Two identical parts, one at each end, hold a wheel's battery together. It turns with the wheel, so gravity pulls on the cells from every side. Positions are from the wheel's axis, with 270° down and angles counted anticlockwise as seen from the screws' heads.

- Twenty cells, 33 × 60.5 mm, 3.5 kg in all: twelve on radius 95, every 22.5°; eight on radius 60, every 33.75°; both arcs centred on 270°.
- Steel links, 46 × 12 × 0.4 mm, are welded across neighbouring cells from outside, after assembly. A fuse and a thermal cut-out, each 1.8 mm thick, take the place of two links.
- All twenty cells are in one series. Its ends, at 146.25° on radius 95 and 151.875° on radius 60, are neighbours too, but must never be linked: that would short the whole pack.
- Five M4 screws fix the pack through steel sleeves, 7 mm outside and 55 mm long: radius 77 at 202.5°, 270° and 337.5°; radius 101 at 47° and 133°.
- The sleeves stand on finned posts, 10 mm across, which must find their seats blind. At the other end, a 9 mm washer lies on each sleeve, under the screw's head.
- Pack height over both parts: 64.5 mm.
- Flame-retardant; 4,000 a year.

Twenty cups that run into one another are a natural moulding, here in flame-retardant PC-ABS. Each cup is 12 mm high with a 2 mm wall, and leaves 0.15 mm round the cell for adhesive. Between neighbours on the inner arc, the shared wall is only 1.5 mm at the floor and 1.3 mm at the rim.

The floor is 2 mm thick, which with the cells makes 64.5 mm. Channels 13 mm wide run right through it, so links can be laid on the cells and welded from outside while staying below the surface. In both holders a channel also runs between the two end cells of the series, and nothing in the part keeps a link out of it; so the welding jig must block it midway between those cells.

Clamped plastic creeps and lets screws go slack. So at each screw a pillar rises to mid-height, meets the one from the other holder and only surrounds the steel sleeve, which takes the clamp load. Thin ribs tie the pillars to nearby cups.

Outside, each pillar has a seat 4.75 mm deep with a 1 mm chamfer, which catches the post's tip and lets its fins centre the pack. The layout is symmetrical, so one mould makes both ends.

CAD program (CadQuery, mm):

```python
"""Cell holder. Twenty cups; the links lie in channels through their floors. The pillars of the two holders meet round steel sleeves, which take the screws' load."""

import math
import cadquery as cq

cell_d, cell_len, pack_z, holder_floor, cup_h, cup_wall, cell_play = 33, 60.5, -28, 2, 12, 2, 0.15
outer_arc, inner_arc = (95, 12, 22.5), (60, 8, 33.75)  # radius, cells, pitch
pillars, pillar_tip_r = [(77, 202.5), (77, 270), (77, 337.5), (101, 47), (101, 133)], 5.4
fin_r = 5
post_play = 0.2
seat_lead = 1
sleeve_size = (4.5, 7, 55)
channel_w = 13
cell_z0 = pack_z + holder_floor
cell_z1 = cell_z0 + cell_len
pack_top_z = cell_z1 + holder_floor
pillar_seat = (pack_top_z - pack_z - sleeve_size[2]) / 2


def polar(r, angle):
    return r * math.cos(math.radians(angle)), r * math.sin(math.radians(angle))


def arc_of_cells(r, count, pitch):
    return [polar(r, 270 + pitch * (k - (count - 1) / 2)) for k in range(count)]


cells = arc_of_cells(*outer_arc) + arc_of_cells(*inner_arc)[::-1]  # in series, from plus to minus
pillar_places = [polar(*p) for p in pillars]


def bosses(places, radius, tip, root, angle):
    """Drafted round bosses or core pins: `radius` at the height `tip`, wider at `root`."""
    wide = radius + abs(root - tip) * math.tan(math.radians(angle))
    radii = (radius, wide) if tip < root else (wide, radius)
    cone = cq.Solid.makeCone(*radii, abs(root - tip), cq.Vector(0, 0, min(tip, root)), cq.Vector(0, 0, 1))
    return cq.Workplane("XY").pushPoints(places).eachpoint(lambda loc: cone.moved(loc))


def block(length, width, corner, tip, root, angle):
    """A drafted rib: length by width with round corners at the height `tip`, wider at `root`."""
    grow = (tip - root) * math.tan(math.radians(angle))
    outline = cq.Sketch().rect(length + 2 * grow, width + 2 * grow).vertices().fillet(corner + grow)
    return cq.Workplane("XY", origin=(0, 0, root)).placeSketch(outline).extrude(tip - root, taper=angle)


def between(a, b, z=0):
    """The place midway between two cells, with x along the line that joins them."""
    angle = math.degrees(math.atan2(b[1] - a[1], b[0] - a[0]))
    return cq.Location(cq.Vector((a[0] + b[0]) / 2, (a[1] + b[1]) / 2, z), cq.Vector(0, 0, 1), angle)


def holder_openings():
    """What opens to a holder's outer face: the channel for the links, and the chamfered seats for posts and washers."""
    openings = cq.Workplane("XY").pushPoints(cells).circle(channel_w / 2 + 3).extrude(holder_floor)
    for a, b in zip(cells, cells[1:] + cells[:1]):
        link = cq.Workplane("XY").rect(math.dist(a, b), channel_w).extrude(holder_floor)
        openings = openings.union(link.val().moved(between(a, b)))
    return (
        openings
        .union(bosses(pillar_places, fin_r + post_play, pillar_seat, 0, 1))
        .union(bosses(pillar_places, fin_r + post_play, seat_lead, 0, 45))
    )


height, cup_r = holder_floor + cell_len / 2, cell_d / 2 + cell_play
holder = (
    cq.Workplane("XY")
    .union(bosses(cells, cup_r + cup_wall, cup_h, 0, 1))
    .union(bosses(pillar_places, pillar_tip_r, height, 0, 3))
)
for p in pillar_places:
    for c in (c for c in cells if math.dist(c, p) < cell_d):
        rib = block(math.dist(c, p), 2, 0.5, cup_h - 1, 0, 1)
        holder = holder.union(rib.val().moved(between(p, c)))

result = (
    holder
    .cut(bosses(cells, cup_r, holder_floor, cup_h + 1, 0.6))
    .cut(bosses(pillar_places, sleeve_size[1] / 2 + 0.03, pillar_seat, height, 0.6))
    .cut(holder_openings())
)
```
